Design the upper half of a rear guide for plastic pallets in a magazine. The datum is its lower edge, where it is butt-welded to a lower half of the same section.

Pallets slide up and down its front face. It must guide them to at least 850 mm above the datum, and catch one that a truck lowers in up to 100 mm too far back. The top may reach 1,200 mm. Two cross ribs, 40 mm square and 370 mm long, are welded to its back, centred at 0 and 767 mm. A frame tube stands 245 mm behind the face and ends 797 mm up.

A pallet may lean on it with 690 N. Constant rubbing would strip any coating, and the hall is dusty. Volume is 80 a year.

Rubbing rules out paint, so the guide is bare 304 sheet, 3 mm thick, laser-cut and folded. At 80 a year that needs no special tooling.

The face is 400 mm wide, with side wings folded back 90 degrees to a depth of 70 mm. They stiffen the thin sheet, keep its edges away from the pallets and hide the ends of the 40 mm ribs. The 370 mm ribs fit the 394 mm between them.

The face runs straight for 975 mm. Above it a 155 mm leg leans back 55 degrees from upright, which puts its edge about 130 mm behind the face and covers the 100 mm error. The top ends near 1,081 mm. A 12 mm neck, relieved 2 mm at each side, separates the wings from the flare's bend, so the sheet can be folded both ways. It is passivated after welding.

The flare sets the sheet's thickness. A pallet caught 100 mm back bears on it about 124 mm from the bend, so 690 N loads the 383 mm wide sheet there with 86 N m. At 1.9 mm that would give some 370 MPa, and 304 yields at about 210 MPa, so the flare would stay bent. At 3 mm it is about 150 MPa, and just under 160 MPa at the neck's foot, where the wings end. The 24 mm die for this sheet reaches 12 mm to each side of the bend, so an 8 mm neck would leave the wings' ends over it.

The lower half has to match at the weld. Its designer is asked for 3 mm sheet too, folded to the same 400 by 70 mm outside, with a 12 mm neck at its own flare.

The model, in FreeCAD:

```python
"""Rear guide upper."""

import math
import FreeCAD as App
import Part
from FreeCAD import Vector

SIDES = (-1, 1)
X, Y, Z = Vector(1, 0, 0), Vector(0, 1, 0), Vector(0, 0, 1)
GUIDE_T = 3  # the flare has no wings, and must bear a caught pallet
BEND_R = {GUIDE_T: 3.5}
MID_TIE_Z = 1530
GUIDE_W = 400
GUIDE_Z = (665, 2505)
REAR_GUIDE = dict(wing=63.5, wing_angle=90, flares=([(100, 25)], [(155, 55)]), seam=MID_TIE_Z)
GUIDE_NECK = (2, 12)  # relief and length that keep the wings off the flare's die


def length(ends):
    return ends[1] - ends[0]


def pair(span, about=0):
    return (about - span / 2, about + span / 2)


def block(xs, ys, zs):
    return Part.makeBox(length(xs), length(ys), length(zs), Vector(xs[0], ys[0], zs[0]))


def setback(t):
    return t + BEND_R[t]


def flange(root, out, up, width, leg, t, angle=90):
    """A bend and its straight leg. root: the middle of the flat's edge, on the bend's outer face. Gives the solid and the same point of the leg's end."""
    along = out.cross(up)

    def spot(radius, turn, on=0):
        a = math.radians(turn)
        reach = radius * math.sin(a) + on * math.cos(a)
        rise = setback(t) - radius * math.cos(a) + on * math.sin(a)
        return root + out * reach + up * rise

    inner, outer = BEND_R[t], setback(t)
    section = Part.Wire([
        Part.Arc(spot(outer, 0), spot(outer, angle / 2), spot(outer, angle)).toShape(),
        Part.LineSegment(spot(outer, angle), spot(outer, angle, leg)).toShape(),
        Part.LineSegment(spot(outer, angle, leg), spot(inner, angle, leg)).toShape(),
        Part.LineSegment(spot(inner, angle, leg), spot(inner, angle)).toShape(),
        Part.Arc(spot(inner, angle), spot(inner, angle / 2), spot(inner, 0)).toShape(),
        Part.LineSegment(spot(inner, 0), spot(outer, 0)).toShape(),
    ])
    face = Part.Face(section)
    face.translate(along * (-width / 2))
    return face.extrude(along * width), spot(outer, angle, leg)


guide = REAR_GUIDE
end = 1

flat, long = GUIDE_W - 2 * setback(GUIDE_T), abs(GUIDE_Z[end] - guide["seam"])
neck, top = flat - 2 * GUIDE_NECK[0], long + GUIDE_NECK[1]

sheet = block(pair(flat), (0, GUIDE_T), (0, long))
parts = []
for s in SIDES:
    wing, _ = flange(Vector(s * flat / 2, 0, long / 2), X * s, Y, long, guide["wing"], GUIDE_T, guide["wing_angle"])
    parts.append(wing)
parts.append(block(pair(neck), (0, GUIDE_T), (long, top)))
root, lean = Vector(0, 0, top), 0
for leg, angle in guide["flares"][end]:
    tilt = App.Rotation(X, -lean)
    flare, root = flange(root, tilt.multVec(Z), tilt.multVec(Y), neck, leg, GUIDE_T, angle - lean)
    parts.append(flare)
    lean = angle

result = sheet.fuse(parts).removeSplitter()
Part.show(result)
```
